A wheelchair's seat post is an aluminium tube that slides 109 mm up and down inside another, and these small bearings keep the two painted tubes apart. They sit on the inner tube's rounded corners, of 31.5 mm outside radius, each at an 8 mm hole through the 5 mm wall; the outer tube's corner is concentric at 33 mm radius, and cables and a gas spring run close inside the inner tube. The hardest loaded one takes 1.2 kN while the seat stands still; sliding is by hand, now and then, without grease, and the tubes are pushed together with the bearings already on. Sixteen go into a chair, eight of them in a seat socket of the same bore; 32,000 a year.

Acetal slides dry on paint, hardly swells in damp, and moulds quickly in these numbers.

The gap between the corners is 1.5 mm. A pad 1.3 mm thick leaves 0.2 mm. Two coats of paint of about 0.07 mm take 0.14 mm of that, and the last 0.06 mm doesn't cover the tubes' tolerances, since extrusions of this size vary by several tenths of a millimetre. With this one thickness some pairs of tubes would jam and others rattle. So the mould has exchangeable inserts for pads of 1.0, 1.3 and 1.6 mm (`GLIDE_T`), and each pair of tubes gets the thickest that still slides freely. With the paint they suit gaps from 1.14 mm up, and as far as 2.04 mm they leave no more than 0.3 mm of play at a corner. The program builds all three; its `result` is the 1.3 mm pad, for tubes of nominal size. The pad is curved to the inner tube's 31.5 mm radius, so it bears over its whole back.

It is 28 mm wide and 20 mm long. Without its sloped ends about 28 × 16 mm carry the load: 1,200 N / 448 mm² = 2.7 MPa, low for acetal. Over the last 2 mm at each end the face drops by 0.5 mm, so the pad rides into the outer tube instead of catching on its edge.

A peg holds it. At 8.08 mm it is slightly larger than its hole, and a hollow of 4.8 mm lets it give as it is pressed in. It ends 3.6 mm deep, inside the 5 mm wall, so nothing touches the cables.

The part in build123d (millimetres):

```python
"""Glide pad."""

import math
from build123d import *

Z = Vector(0, 0, 1)
CUT = Mode.SUBTRACT


def cos(a):
    return math.cos(math.radians(a))


def tan(a):
    return math.tan(math.radians(a))


COLUMN_R = 38
COLUMN_WALL = 5
COLUMN_GAP = 1.5
GLIDE_T = (1.0, 1.3, 1.6)  # picked to fit each pair of tubes
GLIDE_SIZE = (28, 20)
GLIDE_PEG = 8


def rounds(ring):
    """For each corner (point, radius) of a ring: where its arc starts, the corner, where it ends, and the arc's weight."""
    ways = [((ring[i - 1][0] - p), (ring[(i + 1) % len(ring)][0] - p)) for i, (p, _) in enumerate(ring)]
    turns = [180 - a.get_angle(b) for a, b in ways]
    legs = [r * tan(t / 2) for (_, r), t in zip(ring, turns)]
    fits = [min(1, (b.length - 0.4) / max(legs[i] + legs[(i + 1) % len(ring)], 1e-9)) for i, (_, b) in enumerate(ways)]
    legs = [leg * min(fits[i - 1], fits[i]) for i, leg in enumerate(legs)]
    return [(p + a.normalized() * leg, p, p + b.normalized() * leg, cos(t / 2)) for (p, _), (a, b), leg, t in zip(ring, ways, legs, turns)]


def outline(corners, plane=Plane.XY, w=0):
    """The face inside corners (u, v, radius), at height w over the plane."""
    arcs = rounds([(plane.from_local_coords((c[0], c[1], w)), c[2]) for c in corners])
    edges = []
    for (a, p, b, k), after in zip(arcs, arcs[1:] + arcs[:1]):
        if (a - b).length > 1e-6:
            edges.append(Edge.make_three_point_arc(a, (a + b + p * 2 * k) / (2 + 2 * k), b))
        edges.append(Edge.make_line(b, after[0]))
    return Face(Wire(edges))


def spun(profile, angle=360):
    """Corners (r, z, radius) turned about z."""
    return Solid.revolve(outline([(*c, 0)[:3] for c in profile], Plane.XZ), angle, Axis.Z)


def rod(at, along, d, length, draft=0):
    """A round bar or pin that starts at a point, and narrows by its draft."""
    plane = Plane(Vector(at), z_dir=Vector(along))
    return Solid.make_cone(d / 2, d / 2 - length * tan(draft), length, plane) if draft else Solid.make_cylinder(d / 2, length, plane)


def block(x0, x1, y0, y1, z0, z1):
    return Solid.make_box(x1 - x0, y1 - y0, z1 - z0, Plane((x0, y0, z0)))


inset = COLUMN_WALL + COLUMN_GAP

r, (wide, long) = COLUMN_R - inset, GLIDE_SIZE

def pad(thick):
    """A shell of this thickness on a peg, with a lead-in at each end."""
    section = [(r, -long / 2), (r + thick - 0.5, -long / 2), (r + thick, 2 - long / 2), (r + thick, long / 2 - 2), (r + thick - 0.5, long / 2), (r, long / 2)]
    with BuildPart() as piece:
        add(Pos(0, 0, -r) * Rot(90, 0, 0) * spun(section) & block(-wide / 2, wide / 2, -long, long, -r / 2, r))
        add(spun([(0, 0.5), (GLIDE_PEG / 2 + 0.04, 0.5), (GLIDE_PEG / 2 + 0.04, -2.8), (GLIDE_PEG / 2 - 0.5, -3.6), (0, -3.6)]))
        add(rod((0, 0, -4), Z, GLIDE_PEG - 3.2, 3.8, 2), mode=CUT)
    return piece.part


pads = [pad(thick) for thick in GLIDE_T]  # one for each of the mould's inserts

result = pads[1]  # for tubes of nominal size
```
